The right flank of a patrol robot needs a cover that takes knocks from trolleys, 100 a year. Coordinates run forward (y) from the drive axle, outward (x) from the centre line and up (z) from the floor. The styled surface is convex up to about z 330 and slightly hollow above, widest at about x 275 near z 235, and curves in round both ends to meet the rear panel's edge near x 241 and the front panel's near x 204. The decks' lower edge runs 1.5 mm above a line at z 340 at the rear and 398 between y -135 and -50; further forward, a lamp band's lower edge falls to 352 at y 180. The cover starts at z 80. Two plastic ribs bonded inside it, at y -375 to -359 and 129.5 to 145.5, between z 138 and 296, are screwed to the frame and hold it. It must clear a 170 mm wheel centred at y 0, z 85, which moves 5 mm up and 9 mm down, and show two 140 × 12 mm lamps at z 235, y -230 and 100.

This is a large, curved, thin cover in a small series, so I vacuum-form it from ABS, trim it on a router and paint it. The surface faces outward everywhere, even in the hollow and where it turns round the ends, so it can leave its tool sideways without undercuts. The wall is 3 mm.

All edges are router cuts, so the seams don't depend on how the sheet shrinks. The cut line keeps 1.5 mm from both end panels and from the decks, and at the front it follows the lamp band's edge.

The wheel arch has a radius of 108 mm about the axle. That leaves 23 mm round the tyre at rest and 18 mm above it at the wheel's highest point.

The lamp windows are 142 × 13 mm, which gives each lamp 1 mm at its ends and 0.5 mm above and below. Their 5 mm corner radii let a normal cutter make them.

The part in build123d (millimetres):

```python
"""Right side panel."""

import math
from functools import cache
from build123d import *

RIGHT, FORE, UP = Vector(1, 0, 0), Vector(0, 1, 0), Vector(0, 0, 1)
AFT = -FORE
FAR = 700  # beyond every face of the robot's body, though not of its mast


def symmetric(half):
    return [*half, *((-p[0], *p[1:]) for p in half[::-1] if p[0])]


def across(y=0):
    """A plane with x and z as its axes."""
    return Plane.XZ.offset(-y)


def outline(points, plane=Plane.XY):
    """A face through corners (u, v) or (u, v, radius)."""
    with BuildSketch(plane) as sketch:
        Polygon(*[p[:2] for p in points], align=None)
        for u, v, radius in [p for p in points if len(p) > 2]:
            fillet(sketch.vertices().sort_by_distance((u, v, 0))[0], radius)
    return sketch.sketch


def window(u0, u1, v0, v1, radius, plane=Plane.XY):
    return outline([(u, v, radius) if radius else (u, v) for u, v in ((u0, v0), (u1, v0), (u1, v1), (u0, v1))], plane)


WALL = 3  # of the formed and printed covers
SEAM = 1.5
SKIRT_Z = 80
HULL = [(60, 194, -428, 234, -408, 238, 232, 246, 170, 293),
        (150, 203, -438, 253, -417, 259, 258, 250, 178, 301),
        (235, 205, -441, 261, -419, 276, 272, 246, 180, 304),
        (300, 194, -433, 254, -413, 267, 263, 220, 174, 292),
        (370, 176, -421, 241, -404, 249, 248, 182, 164, 266),
        (440, 162, -405, 231, -392, 240, 241, 148, 156, 236),
        (560, 138, -375, 216, -366, 228, 229, 95, 140, 185)]
HULL_LEVELS = range(60, 561, 50)
WAIST_Y = -140
PLAN_RADII = (60, 22, 400, 55, 80)
FENDER_Z = 352
BELT_LINE = [(-460, 340), (-270, 340, 80), (-135, 398, 60), (-50, 398, 60)]  # level at the rear, where the deck stands to be trimmed
FENDER_LINE = [(180, FENDER_Z, 200), (330, FENDER_Z)]
WHEEL_D = 170
ARCH_R = 108
REAR_OUTLINE = [(226, 50), (247, 232, 600), (227, 355, 300), (198, 424, 12), (0, 442, 1200)]
FRONT_OUTLINE = [(197, 50), (206, 235, 500), (184, 400)]
END_DEPTH = 150  # how far in from its end a panel's outline is cut
LAMP_L, LAMP_W, LAMP_Z, LAMP_YS = 140, 12, 235, (-230, 100)


def blend(rows, t):
    """The row at t on smooth curves through the given rows."""
    k = max(i for i in range(len(rows) - 1) if rows[i][0] <= t or i == 0)
    rates = [[(q - p) / (b[0] - a[0]) for p, q in zip(a, b)] for a, b in zip(rows, rows[1:])]
    slopes = [rates[0], *([(p + q) / 2 for p, q in zip(a, b)] for a, b in zip(rates, rates[1:])), rates[-1]]
    h = rows[k + 1][0] - rows[k][0]
    s = (t - rows[k][0]) / h
    return [(1 + 2 * s) * (1 - s) ** 2 * a + s * (1 - s) ** 2 * h * p + s * s * (3 - 2 * s) * b + s * s * (s - 1) * h * q
            for a, b, p, q in zip(rows[k], rows[k + 1], slopes[k], slopes[k + 1])]


def plan_corners(z):
    _, rear_x, rear_y, hip_x, hip_y, waist_x, front_x, front_y, nose_x, nose_y = blend(HULL, z)
    return [Vector(x, y, z) for x, y in symmetric([(rear_x, rear_y), (hip_x, hip_y), (waist_x, WAIST_Y), (front_x, front_y), (nose_x, nose_y)])]


def plan(z, inset):
    """The body's outline at z, inset square to its leaning faces."""
    low, high, sides = plan_corners(z), plan_corners(z + 1), []
    for a, b, c, d in zip(low, low[1:] + low[:1], high, high[1:] + high[:1]):
        out = (b - a).normalized().cross(UP)
        sides.append((out, out.dot(a) - inset * math.hypot(1, (c + d - a - b).dot(out) / 2)))
    arcs = []
    for (a, u), (b, v), radius in zip(sides[-1:] + sides, sides, PLAN_RADII + PLAN_RADII[::-1]):
        r = radius - inset
        centre = (b * (u - r) - a * (v - r)).cross(UP) / a.cross(b).Z + UP * z
        arcs.append((centre + a * r, centre + (a + b).normalized() * r, centre + b * r))
    return Wire([e for p, q in zip(arcs, arcs[1:] + arcs[:1]) for e in (Edge.make_three_point_arc(*p), Edge.make_line(p[2], q[0]))])


@cache
def hull(inset=0):
    with BuildPart() as body:
        loft([Face(plan(z, inset)) for z in HULL_LEVELS])
    return body.part


def grown(face, amount):
    return Face(face.face().outer_wire().offset_2d(amount))


def rear_outline(gap=0):
    face = outline(symmetric(REAR_OUTLINE), across(HULL[2][2] + END_DEPTH))
    return grown(face, gap) if gap else face


def front_outline(gap=0):
    face = outline(symmetric(FRONT_OUTLINE), across(HULL[2][9] - END_DEPTH))
    return grown(face, gap) if gap else face


def side_outline():
    arch = math.sqrt(ARCH_R ** 2 - (WHEEL_D / 2 - SKIRT_Z) ** 2)
    with BuildSketch(Plane.YZ) as sketch:
        add(outline([(BELT_LINE[0][0], SKIRT_Z), (-arch, SKIRT_Z), (arch, SKIRT_Z), (FENDER_LINE[-1][0], SKIRT_Z), *(BELT_LINE + FENDER_LINE)[::-1]]))
        with Locations((0, WHEEL_D / 2)):
            Circle(ARCH_R, mode=Mode.SUBTRACT)
    return sketch.sketch


def lamp_openings():
    return [window(y - LAMP_L / 2 - 1, y + LAMP_L / 2 + 1, LAMP_Z - LAMP_W / 2 - 0.5, LAMP_Z + LAMP_W / 2 + 0.5, 5, Plane.YZ).face() for y in LAMP_YS]


def shell_from(body):
    """Leaves, of the piece so far, the wall of that body."""
    add(body(0), mode=Mode.INTERSECT, clean=False)
    add(body(WALL), mode=Mode.SUBTRACT, clean=False)


@cache
def make_right_side_panel():
    with BuildPart() as panel:
        extrude(side_outline(), FAR, RIGHT)
        extrude(lamp_openings(), FAR, RIGHT, mode=Mode.SUBTRACT)
        extrude(rear_outline(SEAM), 2 * END_DEPTH, AFT, mode=Mode.SUBTRACT)
        extrude(front_outline(SEAM), 2 * END_DEPTH, FORE, mode=Mode.SUBTRACT)
        shell_from(hull)
    return panel.part


result = make_right_side_panel()
```
